Design the platform that carries a compressor's cabinet and air dryer above a lying tank; 800 a year.

Datum: top face, middle of the left edge; x right, y rearward, in mm.

- **Tank:** 600 across, axis 335 below. Three saddles support the platform at x = 240, 670 and 1,130, with M8 threads at y = ±140. Each is 40 wide and spans y ±200; the right one has a 14 mm hole at (1,136, 162), room for a nut under the dryer.
- **Cabinet:** x 0 to 785, y ±310.
- **Dryer:** x 825 to 1,175, y −310 to 190.
- **Drive mounts, M8:** x = 275 and 630, y = −40 and 250.
- **Oil vessel, about 18 kg, M8:** x = 348 and 548, y = −250 and −130.
- **Walls, transformer, panel pegs, dryer:** 22 M5 screws.
- **Passing through:** 30 mm sockets at (60, 0) and (740, 0), a 21 mm pipe at (825, 259), and the tips of the dryer's 4.2 mm foot screws at (847, −254), (1,123, −254), (933, −185) and (1,037, −185).
- **Earth stud, M6, pressed in:** (635, −200).

The load is about 180 kg, an estimate. Once the platform is on the tank, nobody can reach underneath.

The loads on this platform are screwed down from above, and between the saddles it must carry itself. It is one sheet of 2 mm S235, laser-cut, folded and painted.

Left flat, the sheet would sag by up to 3.4 mm under the oil vessel: 177 · 430³/(48 · 210,000 · 413), with 620 · 2³/12 = 413 mm⁴. Walls 155 mm deep, folded down on all four sides, make it a stiff tray.

The end walls would run into the tank, so they are cut to a radius of 305 mm about its axis, 5 mm clear of the shell. At each corner a 36 mm tab of the side wall lies behind the end wall and is riveted to it, which ties the tray together.

With the underside out of reach, loose nuts are no use. Holes of 10.5 and 6.4 mm take eight M8 and 22 M5 clinch nuts. Holes of 34 mm pass the sockets with 2 mm all round.

The part in build123d (millimetres):

```python
"""Deck."""

from build123d import *

X, Y, Z = Vector(1, 0, 0), Vector(0, 1, 0), Vector(0, 0, 1)


def on(point, z_dir=Z, x_dir=None):
    """The place at a point whose z axis runs along z_dir."""
    z_dir = Vector(z_dir).normalized()
    x_dir = x_dir if x_dir is not None else Y if abs(z_dir.X) > 0.5 else X
    return Plane(Vector(point), x_dir, z_dir).location


def spaced(count, pitch):
    return [pitch * (k - (count - 1) / 2) for k in range(count)]


TANK_X = -10
TANK_Z = 390
RISER_X = 210
RISER_Y = 259
DECK_X, DECK_Z, DECK_L, DECK_H, DECK_T, HALF = -625, 725, 1175, 155, 2, 310
ARCH_R, RIVET_Y, RIVET_Z, TAB_PLAY = 305, 289, -61, 0.1
SADDLE_X = (240, 670, 1130)
SADDLE_Y = 140
TANK_INLET_X, TANK_SENSOR_X = 60, 740
CAB_W = 785
WALL_H = 655
PANEL_T = 1
BAFFLE_T = 1.5
PEG_X = (120, 330)
PEG_Y = -296
BOX_X = 590
BOX_BACK = -110
BAFFLE_X = 190
DRIVE_Y = 105
MOUNTS = [(x, DRIVE_Y + y) for x in (275, 630) for y in (-145, 145)]
VESSEL_X = 448
VESSEL_Y = -190
VESSEL_BOLTS = (200, 120)
SIDE_T = 2
COOLER_SCREWS = (192, 380)
COOLER_X = 107.5
RAIL_SCREWS = 110
DECK_EARTH_AT = (635, -200)
INTERLOCK_AT = (730, -267, WALL_H - PANEL_T - 17)
INTERLOCK_SIZE = (22, 34, 26)
INTERLOCK_SCREWS = 34
TRANSFORMER_AT = (705, -240)
TRANSFORMER_SCREWS = (64, 64)
DRYER_X = 825
DRYER_W = 350
DRYER_D = 500
GRILLE_X = 160
GRILLE_Z = 126
CONSOLE_Z = (281, 420)
DISPLAY_AT = (115, 370)
COIL_FINS = 127
COIL_FIN_PITCH = 2
COIL_FIN_T = 0.2
COIL_W = (COIL_FINS - 1) * COIL_FIN_PITCH + COIL_FIN_T
END_PLATE_H = 250
SHROUD_Y = 70
COIL_SCREW, SHROUD_SCREW_Y, SHROUD_SCREWS, DRYER_FAN_Y, DRYER_FAN_SCREWS = (12, 56), SHROUD_Y - 13, 190, 125, 104
HANGER_X = 297.5
HANGER_Z = 214
SHELF_Z = END_PLATE_H + 2 * PANEL_T
BLOCK_X = 205
BLOCK_Y = 35
FUSE_X = 85
FUSE_SCREWS = 26
DRYER_BOLTS, STAND_BOLTS = [(100, 472), (40, 150), (270, 150)], [(DRYER_W / 2 + x, 472) for x in spaced(2, 272)]
WALL_BOLTS = {
    "left foot": [(15, y, PANEL_T) for y in (-230, -60, 170)],
    "right foot": [(CAB_W - 15, y, PANEL_T) for y in (-60, 90, 240)],
    "baffle foot": [(BAFFLE_X + 16, y, BAFFLE_T) for y in (-260, -120, 260)],
    "box foot": [(BOX_X + 15, y, PANEL_T) for y in (-255, -185)],
    "transformer foot": [(TRANSFORMER_AT[0] + sx * TRANSFORMER_SCREWS[0] / 2, TRANSFORMER_AT[1] + sy * TRANSFORMER_SCREWS[1] / 2, 2) for sx in (-1, 1) for sy in (-1, 1)],
}
CLINCH_HOLE = {5: 6.4, 8: 10.5}
CLINCH_NUTS = [*[p[:2] for points in WALL_BOLTS.values() for p in points], *[(x, PEG_Y) for x in PEG_X], *[(DRYER_X + x, y - HALF) for x, y in DRYER_BOLTS + STAND_BOLTS]]
SCREW_Z, SCREW_EDGE = (70, 585), 13
CABINET_SCREWS = {
    "box side": (X, [(CAB_W, BOX_BACK - 15, z) for z in (40, 640)]),
    "rear left": (-X, [(0, HALF - SCREW_EDGE, z) for z in SCREW_Z]),
    "rear right": (X, [(CAB_W, HALF - SCREW_EDGE, z) for z in SCREW_Z]),
    "cooler left": (Z, [(COOLER_X - COOLER_SCREWS[0] / 2, s * COOLER_SCREWS[1] / 2, WALL_H + SIDE_T) for s in (-1, 1)]),
    "cooler right": (Z, [(COOLER_X + COOLER_SCREWS[0] / 2, s * COOLER_SCREWS[1] / 2, WALL_H + SIDE_T) for s in (-1, 1)]),
    "interlock": (-Z, [(INTERLOCK_AT[0] + x, INTERLOCK_AT[1] + INTERLOCK_SIZE[2] / 2, WALL_H - PANEL_T - 2) for x in (-INTERLOCK_SCREWS / 2, INTERLOCK_SCREWS / 2)]),
    "roof right": (-Z, [(CAB_W - 14, y, WALL_H - PANEL_T) for y in (-60, 240)]),
    "roof left": (-Z, [(BAFFLE_X + 16, y, WALL_H - BAFFLE_T) for y in (-255, 255)]),
}
DRYER_SCREWS = {
    "cover left": (-X, [(0, y, z) for y in (14, DRYER_D - 13) for z in (28, 330)]),
    "cover right": (X, [(DRYER_W, y, z) for y in (14, DRYER_D - 13) for z in (28, 330)]),
    "console": (-Y, [(DISPLAY_AT[0] + 3, 0, CONSOLE_Z[1] - 11)]),
    "drain bracket": (Y, [(HANGER_X + x, DRYER_D, HANGER_Z) for x in spaced(2, 57)]),
    "coil foot": (Z, [(GRILLE_X + s * (COIL_W / 2 + COIL_SCREW[0]), COIL_SCREW[1], 2 * PANEL_T) for s in (-1, 1)]),
    "coil top": (Z, [(GRILLE_X + s * (COIL_W / 2 + COIL_SCREW[0]), COIL_SCREW[1], SHELF_Z) for s in (-1, 1)]),
    "shroud left": (-X, [(GRILLE_X - COIL_W / 2 - 2 * PANEL_T, SHROUD_SCREW_Y, GRILLE_Z + z) for z in spaced(2, SHROUD_SCREWS)]),
    "shroud right": (X, [(GRILLE_X + COIL_W / 2 + 2 * PANEL_T, SHROUD_SCREW_Y, GRILLE_Z + z) for z in spaced(2, SHROUD_SCREWS)]),
    "block": (Z, [(BLOCK_X + x, BLOCK_Y, SHELF_Z + 1) for x in spaced(2, RAIL_SCREWS)]),
    "fuse": (Z, [(FUSE_X + x, BLOCK_Y, SHELF_Z + 2) for x in spaced(2, FUSE_SCREWS)]),
    "fan foot": (Z, [(GRILLE_X + x, DRYER_FAN_Y, PANEL_T + 2) for x in spaced(2, DRYER_FAN_SCREWS)]),
}


def block(x0, x1, y0, y1, z0, z1, mode=Mode.ADD):
    add(Solid.make_box(x1 - x0, y1 - y0, z1 - z0, Plane((x0, y0, z0))), mode=mode)


def boss(d, points, way, length, mode=Mode.ADD):
    add([Solid.make_cylinder(d / 2, length, Plane(on(p, way))) for p in points], mode=mode)


def bore(d, points, way, depth):
    """Through holes, or blind ones with a flat floor."""
    boss(d, points, way, depth, Mode.SUBTRACT)


def corners(size, z=0):
    return [(sx * size[0] / 2, sy * size[1] / 2, z) for sx in (-1, 1) for sy in (-1, 1)]


def flange(a, b, out, up, t, leg, wings=(0, 0)):
    """A square bend of inside radius t round the outside corner a-b. The sheet arrives along out and leaves along up; wings lengthen the leg past a and b."""
    a, b = Vector(a), Vector(b)
    along, length = (b - a).normalized(), (b - a).length
    with BuildSketch(Plane(a, out, out.cross(up))) as bend:
        with Locations((-2 * t, 2 * t)):
            Circle(2 * t)
            Circle(t, mode=Mode.SUBTRACT)
            Rectangle(2 * t, 2 * t, align=(Align.MIN, Align.MAX), mode=Mode.INTERSECT)
    extrude(bend.sketch, length, dir=along)
    with BuildSketch(Plane(a - along * wings[0] + up * 2 * t, out, out.cross(up))) as flat:
        Rectangle(t, leg - 2 * t, align=(Align.MAX, Align.MIN))
    extrude(flat.sketch, length + sum(wings), dir=along)


def tray(low, high, up, t, legs, closed=False):
    """A sheet whose outer face spans low to high, with flanges folded toward up.
    legs: {"+x": leg, or (leg, from, to) if it is shorter than its edge}; closed: the flanges meet at the corners."""
    axes = dict(zip("xyz", (X, Y, Z)))
    normal = next(n for n in axes if abs(axes[n].dot(up)) > 0.5)
    outer = {n: (low[k], high[k]) for k, n in enumerate(axes)}
    flat = {n: (a + 2 * t * ("-" + n in legs), b - 2 * t * ("+" + n in legs)) for n, (a, b) in outer.items()}
    flat[normal] = sorted((outer[normal][0], outer[normal][0] + t * up.dot(axes[normal])))
    block(*flat["x"], *flat["y"], *flat["z"])
    for (sign, side), leg in legs.items():
        edge = next(n for n in axes if n not in (side, normal))
        leg, start, end = leg if isinstance(leg, tuple) else (leg, *flat[edge])
        corner = axes[normal] * outer[normal][0] + axes[side] * outer[side][sign == "+"]
        wings = [(t - 0.2) * (closed and s + edge in legs) for s in "-+"]
        flange(corner + axes[edge] * start, corner + axes[edge] * end, axes[side] * (1 if sign == "+" else -1), up, t, leg, wings)


def screw_holes(d, *uses, shift=(0, 0, 0)):
    for use in uses:
        head, points = {**CABINET_SCREWS, **DRYER_SCREWS}[use]
        bore(d, [Vector(p) + Vector(shift) for p in points], -head, 8)


def on_tank(deck_x):
    """A place along the deck, measured from the receiver's middle."""
    return deck_x + DECK_X - TANK_X


t, inset = DECK_T, 3 * DECK_T + TAB_PLAY
with BuildPart() as p:
    tray((0, -HALF, 0), (DECK_L, HALF, 0), -Z, t, {"-x": DECK_H, "+x": DECK_H, "-y": (DECK_H, inset, DECK_L - inset), "+y": (DECK_H, inset, DECK_L - inset)})
    for x, out in ((t, -X), (DECK_L - t, X)):
        block(*sorted((x, x + out.X * t)), 0.5 - HALF, HALF - 0.5, -DECK_H, -2 * t)
        for side in (-1, 1):  # corner tabs, riveted behind the end walls
            tab = x - out.X * TAB_PLAY
            flange((tab, side * HALF, -4 * t), (tab, side * HALF, -DECK_H), out, Y * -side, t, 36)
    bore(2 * ARCH_R, [(0, 0, TANK_Z - DECK_Z)], X, DECK_L)
    bore(4.2, [(0, y, RIVET_Z) for y in (-RIVET_Y, RIVET_Y)], X, DECK_L)
    with BuildSketch():
        with Locations((916, 201), (1094, 203), (1146, 275)):  # slots for other dryers
            SlotOverall(16, 10)
        with Locations((1127, 293)):
            Circle(4)
        with Locations((TANK_INLET_X, 0), (TANK_SENSOR_X, 0), (RISER_X - on_tank(0), RISER_Y)):
            Circle(17)
        with Locations(*[(x, y) for x in SADDLE_X for y in (-SADDLE_Y, SADDLE_Y)]):
            Circle(5)
        with Locations(*MOUNTS, *[(VESSEL_X + x, VESSEL_Y + y) for x, y, _ in corners(VESSEL_BOLTS)]):
            Circle(CLINCH_HOLE[8] / 2)
        with Locations(*CLINCH_NUTS):
            Circle(CLINCH_HOLE[5] / 2)
        with Locations(DECK_EARTH_AT):
            Circle(3)
    extrude(amount=-t, mode=Mode.SUBTRACT)
    screw_holes(8, "coil foot", "fan foot", shift=(DRYER_X, -HALF, 0))

result = p.part
```
